- Guides the slider that a coarse screw lifts to close a robot finger. Datum: screw axis, underside z = 0, y toward the palm side.
- Slider: 18 mm square, corners cut by 3.5, travel 18 mm. Two fins along x, 4 mm wide, reach 12 mm from the axis; their full faces, 3.5 mm high, travel between z 1.6 and 23.1.
- Below: a housing 33.6 mm square with 2 mm dowels at (±12.6, 11.35) and screws at y -19.45 (2.2 mm) and y 21.15 (M3). The screw's 27 mm rim turns just under z 0 and pushes up when the finger opens.
- Around: the knuckle bracket, bore 30.3 mm square, z 4.4 to 22.4, clamped by the same M3 screw.
- Above: the slider's cap comes down to z 31.3. Its ears slope from 11.5 mm in front of the axis there to 20.7 mm at z 23.2.
- Loads at stall: 125 N upward, 1.1 N m. Greased, indoors. Six a year.

The slider must rise without turning. Its fins take the screw's torque at a mean radius of 10.5 mm: 1.1 / 0.021 = 52 N each, or 5 MPa on a face of 3 × 3.5 mm. Greased PLA carries that, so guide and body are one print. It stands upright, in 0.1 mm layers, so that the channel's walls come out smooth.

Channel and grooves have 0.3 mm a side. The grooves close at 45° above the fins' highest place, which needs no support and keeps the top of the wall whole.

The foot is 4.4 mm thick and closes the space over the screw's rim, so it takes the upward thrust. A round hole and a drawn-out one fit the dowels and set the guide on the screw's axis. The sleeve is 30 mm square inside the bracket. Above the bracket it tapers to 23 mm, since a straight top would hit the cap's ears with the finger open.

The part in FreeCAD (millimetres):

```python
"""Slider housing. Here the screw axis lies at y = -10.15, and the underside at z = 60."""

import FreeCAD as App
import Part
from FreeCAD import Vector

PLAY = 0.3  # a side, between prints that slide
PUSH = 0.15  # a side, between prints that are pushed together
LAYER = 0.2  # the line round the band is twice this high
M3_CLEAR = 3.4
M2_CLEAR = 2.4
SERVO_L = 40.7
SERVO_END = 10.2
SERVO_MID = SERVO_L / 2 - SERVO_END
NECK_W = 22.0
AXIS_Y = -SERVO_MID
DRUM_W = 33.6
DRUM_CORNER = 5.3
DRUM_TOP = 60.0
TAB_ROOT, SEAM_DEPTH = 17.0, 0.3
TAB_SCREW_Y = -29.6
TAB_W = 10.0
TAB_H = 2.4
NOSE_Y = 16.0
NOSE_SCREW_Y = 11.0
DOWELS = [(-12.6, 1.2), (12.6, 1.2)]
GUIDE_W, GUIDE_CORNER, SLEEVE_Z, SLEEVE_TOP, GUIDE_TOP = 30.0, 4.4, 64.4, 82.4, 91.0
LEAD = 36.0
SLIDER_W = 18.0
SLIDER_CORNER = 3.5
SLIDER_Z = 60.1
FIN_R, FIN_W, FIN_Z, FIN_FLAT = 12.0, 4.0, 1.0, 3.5  # two fins on the slider take the screw's torque
CAP_W = 23.0
CAP_CORNER = 4.8
SCREW_RANGE = [-25, 155]


def outline(points):
    return Part.makePolygon(points + points[:1])


def octagon(width, corner, z):
    """A square with cut corners, round the screw axis."""
    a, b = width / 2, width / 2 - corner
    points = [(a, -b), (a, b), (b, a), (-b, a), (-a, b), (-a, -b), (-b, -a), (b, -a)]
    return outline([Vector(x, AXIS_Y + y, z) for x, y in points])


def octagon_slab(width, corner, z0, z1):
    return Part.Face(octagon(width, corner, z0)).extrude(Vector(0, 0, z1 - z0))


def hole(x, y, d, depth):
    return Part.makeCylinder(d / 2, depth, Vector(x, y, DRUM_TOP))


def slot(x, y, length, d, depth):
    """A hole that is drawn out along x."""
    r, run = d / 2, (length - d) / 2

    def at(dx, dy):
        return Vector(x + dx, y + dy, DRUM_TOP)

    wire = Part.Wire([
        Part.LineSegment(at(-run, -r), at(run, -r)).toShape(),
        Part.Arc(at(run, -r), at(run + r, 0), at(run, r)).toShape(),
        Part.LineSegment(at(run, r), at(-run, r)).toShape(),
        Part.Arc(at(-run, r), at(-run - r, 0), at(-run, -r)).toShape(),
    ])
    return Part.Face(wire).extrude(Vector(0, 0, depth))


def peg_holes(a, b, d, depth):
    """For a pair of pegs or dowels: a round hole, and one that is drawn out toward it."""
    d += 2 * PUSH
    return [hole(*a, d, depth), slot(*b, d + 0.8, d, depth)]


FIN_LOW = FIN_Z + FIN_R - SLIDER_W / 2


def screw_tab():
    """Its flanks blend into the drum's back."""
    face, root = TAB_SCREW_Y - 3, AXIS_Y - DRUM_W / 2 + 1
    points = [(-TAB_W / 2, face), (TAB_W / 2, face), (TAB_ROOT / 2, root), (-TAB_ROOT / 2, root)]
    wire = outline([Vector(x, y, DRUM_TOP) for x, y in points])
    tab = Part.Face(wire).extrude(Vector(0, 0, TAB_H))
    corners = [e for e in tab.Edges if e.CenterOfMass.y < face + 0.01 and e.BoundBox.ZLength > TAB_H / 2]
    return tab.makeFillet(2, corners)


def fins(room, low, high):
    """Grooves for both fins: they stand out fully between two heights, and slope back at 45 degrees."""
    root, tip, run = SLIDER_W / 2 + room, FIN_R + room, FIN_R - SLIDER_W / 2
    half = [(root, low - run), (tip, low), (tip, high), (root, high + run)]
    points = half + [(-x, z) for x, z in reversed(half)]
    width = FIN_W + 2 * room
    wire = outline([Vector(x, AXIS_Y - width / 2, z) for x, z in points])
    return Part.Face(wire).extrude(Vector(0, width, 0))


cap = Part.makeLoft([octagon(GUIDE_W, GUIDE_CORNER, SLEEVE_TOP), octagon(CAP_W, CAP_CORNER, GUIDE_TOP)], True)
guide = octagon_slab(GUIDE_W, GUIDE_CORNER, SLEEVE_Z, SLEEVE_TOP)
drum = octagon_slab(DRUM_W, DRUM_CORNER, DRUM_TOP, SLEEVE_Z)
neck = Part.makeBox(NECK_W, NOSE_Y, SLEEVE_Z - DRUM_TOP, Vector(-NECK_W / 2, 0, DRUM_TOP))
body = drum.multiFuse([guide, cap, neck, screw_tab()]).removeSplitter()

# the line round the band
seam_z = DRUM_TOP + TAB_H
seam = octagon_slab(DRUM_W, DRUM_CORNER, seam_z, seam_z + 2 * LAYER)
seam = seam.cut(octagon_slab(DRUM_W - 2 * SEAM_DEPTH, DRUM_CORNER, seam_z, seam_z + 2 * LAYER))
seam = seam.cut(neck)
body = body.cut(seam)

body = body.cut(octagon_slab(SLIDER_W + 2 * PLAY, SLIDER_CORNER, DRUM_TOP, GUIDE_TOP))
top = SLIDER_Z + SCREW_RANGE[1] * LEAD / 360 + FIN_LOW + FIN_FLAT + 1
body = body.cut(fins(PLAY, DRUM_TOP, top))

holes = [
    hole(0, TAB_SCREW_Y, M2_CLEAR, TAB_H),
    hole(0, NOSE_SCREW_Y, M3_CLEAR, SLEEVE_Z - DRUM_TOP),
] + peg_holes(*DOWELS, 2, 3.2)
for h in holes:
    body = body.cut(h)

result = body.removeSplitter()
Part.show(result)
```
